- What it does: encloses the end of the index finger in an exercise glove, so that an actuator on the finger's back can take the fingertip along.
- Measured from the middle of the finger's back, between its two outer joints; x toward the tip, z outward.
- The finger is about 17 mm wide and 18.5 mm deep. Its back starts to round down at x = 27 mm and it ends near x = 33 mm.
- At x = 0 it is sewn all round to a cloth tube with a flat top 18 mm wide, straight sides and a round underside, 19.5 mm deep. Seen from the pocket, that tube slopes 7.9° down toward the hand.
- An actuator 19 mm wide lies on top with its flat sole. The cloth bands that hold it are sewn to the pocket's sides, and so are two straps, 3 mm wide and about 8 mm below the top as far as x = 12 mm. From there they rise and widen, and end near x = 34 mm, 1 to 5 mm below the level of the top.
- The fingertip presses with about 4 N.
- Bare skin inside; 30 needed a year.

A blunt end would leave loose cloth over the fingertip, so the pocket has to round down with it. I cut it from 0.5 mm stretch knit on the laser and roll it to the section of the tube behind, with a 5 mm lap seam on one side. The flat top stays clear for the actuator.

At 27 mm the top runs on as a tongue, 15.3 mm wide. It turns through 125° on a 6.9 mm radius, which brings it down to where the straight sides end. From there a flat, half-oval end closes the round underside. The tube's rim stands 1 mm beyond the tongue, so that the edges of that seam can lie outside, away from the skin. At 15.3 mm alone the tongue would stop 0.5 mm short of the tube's inside all round, with no edge to turn out. So the tongue and its half-oval end carry 1.3 mm more along the rim: 0.3 mm to come within 0.2 mm of the tube, which the thread draws shut, and 1 mm turned out to stand beside the rim. That makes the tongue 17.9 mm wide in the flat. On the side of the lap seam the tube's inner layer ends 2.5 mm below the top; above that the thread has 0.9 mm to draw shut.

The turned edge starts 3 mm past the tongue's root. Before that the tube's sides stop under the fold and have no rim, and the actuator lies close above. There the thread draws the two bare edges together, across 0.7 mm at most on the plain side and 1.3 mm on the side of the lap seam.

The rear edge is mitred by 4.1°, about half of the 7.9° bend, and the joint is sewn without a fold.

CAD program (CadQuery, mm):

```python
"""Index pocket."""

import math
import cadquery as cq

ACT_W = 19

chambers, pitch = 9, 12
curve = 33  # degrees from the inlet to the tip, at rest
joint = 6  # the groove at which sleeve and pocket meet, between a finger's two outer joints
depth = 19.5  # of the stall, under the sole
radius = chambers * pitch / math.radians(curve)

KNIT_T = 0.5
FINGER_R = 9
FOLD_R, FLAP, SEAM_LAP = 0.5, 7.5, 5  # a stall's flat top folds down into a flap, on which its lap seam is sewn
TONGUE_TURN, TONGUE_GAP, TIP_ALLOWANCE = 125, 0.5, 1  # the top runs on round the fingertip; that seam's edges stand outside
NAIL_BACK = 9  # from an actuator's end to where the tongue turns down, under a wrap
SEAM_GAP = 0.2

BELLY_R = FINGER_R - (KNIT_T + SEAM_GAP) / 2  # outside; the underside comes up inside the flap
BELLY_Y = BELLY_R - FINGER_R
TONGUE_R = BELLY_R - KNIT_T - TONGUE_GAP  # half of the tongue's width, without its turned edge
EDGE_R = BELLY_R - KNIT_T - SEAM_GAP  # outside of that edge, which is sewn to the tube's rim

# A sleeve or pocket: a straight tube with a flat top and a round underside, on a chord of its actuator's curve.
start, end = joint * pitch, chambers * pitch - NAIL_BACK
mitre = (end - start) / radius / 2  # sleeve and pocket are sewn together all round
length = 2 * radius * math.sin(mitre)  # of the flat top
side = depth - BELLY_R  # how far down the flat sides reach
cut_back = (depth + 1) * math.tan(mitre)
turn = math.radians(TONGUE_TURN)
tongue_r = side / (1 - math.cos(turn))


def stall_tube(outline):
    """The rolled cloth, trimmed to an outline seen from the side."""
    y, fold = FINGER_R, FOLD_R + KNIT_T
    inside, belly = FINGER_R - KNIT_T, BELLY_R - KNIT_T
    cloth = (
        cq.Workplane("YZ")
        # outside: up the flap, over the top, down, round the underside and up inside the flap
        .moveTo(y, -FLAP)
        .lineTo(y, -fold)
        .tangentArcPoint((y - fold, 0), relative=False)
        .lineTo(fold - y, 0)
        .tangentArcPoint((-y, -fold), relative=False)
        .lineTo(-y, -side)
        .threePointArc((BELLY_Y, -depth), (BELLY_Y + BELLY_R, -side))
        .lineTo(BELLY_Y + BELLY_R, SEAM_LAP - FLAP)
        # and back along the inside
        .lineTo(BELLY_Y + belly, SEAM_LAP - FLAP)
        .lineTo(BELLY_Y + belly, -side)
        .threePointArc((BELLY_Y, -side - belly), (-inside, -side))
        .lineTo(-inside, -fold)
        .tangentArcPoint((fold - y, -KNIT_T), relative=False)
        .lineTo(y - fold, -KNIT_T)
        .tangentArcPoint((inside, -fold), relative=False)
        .lineTo(inside, -FLAP)
        .close()
        .extrude(2 * length, both=True)
    )
    return cloth.intersect(outline.extrude(ACT_W, both=True))


def tongue_end():
    """Where a pocket's tongue has gone round the fingertip: x runs on down its flat end, z points outward."""
    s, c = math.sin(turn), math.cos(turn)
    return cq.Plane(
        origin=(length + tongue_r * s, BELLY_Y, tongue_r * (c - 1)),
        xDir=(c, 0, -s),
        normal=(s, 0, c),
    )


def tip_line(beyond):
    """Round the fingertip, seen from the side and so far outside the tongue: the shoulder under the fold, halfway, the turn's end and the chin."""
    r = tongue_r + beyond
    start = math.acos((tongue_r - FOLD_R - KNIT_T) / r)
    shoulder, middle, end = ((length + r * math.sin(a), r * math.cos(a) - tongue_r) for a in (start, (start + turn) / 2, turn))
    return shoulder, middle, end, (end[0] + (depth + 1 + end[1]) / math.tan(turn), -depth - 1)


def pocket_tube():
    """From the joint to the fingertip, where its rim stands out beyond the tongue."""
    fold = FOLD_R + KNIT_T
    shoulder, middle, end, chin = tip_line(TIP_ALLOWANCE)
    outline = (
        cq.Workplane("XZ")
        .moveTo(*end)
        .lineTo(*chin)
        .lineTo(cut_back, -depth - 1)
        .lineTo(0, 0)
        .lineTo(0, 1)
        .lineTo(length, 1)
        .lineTo(length, -fold)
        .lineTo(*shoulder)
        .threePointArc(middle, end)
        .close()
    )
    return stall_tube(outline)


def turned_edge():
    """The tongue's edge, turned out from the middle of its cloth to stand beside the tube's rim."""
    inner, outer = tip_line(-KNIT_T / 2), tip_line(TIP_ALLOWANCE)
    outline = (
        cq.Workplane("XZ")
        .moveTo(*inner[0])
        .threePointArc(inner[1], inner[2])
        .lineTo(*inner[3])
        .lineTo(*outer[3])
        .lineTo(*outer[2])
        .threePointArc(outer[1], outer[0])
        .close()
        .extrude(ACT_W, both=True)
    )
    inside_r = EDGE_R - KNIT_T
    return (
        cq.Workplane("YZ", origin=(0, BELLY_Y, 0))
        .slot2D(2 * (side + EDGE_R), 2 * EDGE_R, 90)
        .slot2D(2 * (side + inside_r), 2 * inside_r, 90)
        .extrude(2 * length)
        .intersect(outline)
    )


tube, edge = pocket_tube(), turned_edge()

tongue = (
    cq.Workplane("YZ", origin=(length, 0, 0))
    .moveTo(BELLY_Y, -KNIT_T / 2)
    .rect(2 * TONGUE_R, KNIT_T)
    .revolve(TONGUE_TURN, (0, -tongue_r), (1, -tongue_r))
)

end_r = TONGUE_R / math.sin(turn)
flat_end = (
    cq.Workplane(tongue_end())
    .moveTo(0, -TONGUE_R)
    .ellipseArc(end_r, TONGUE_R, -90, 0)
    .ellipseArc(end_r, TONGUE_R, 0, 90)
    .close()
    .extrude(-KNIT_T)
)

result = tube.union(tongue).union(flat_end).union(edge)
```
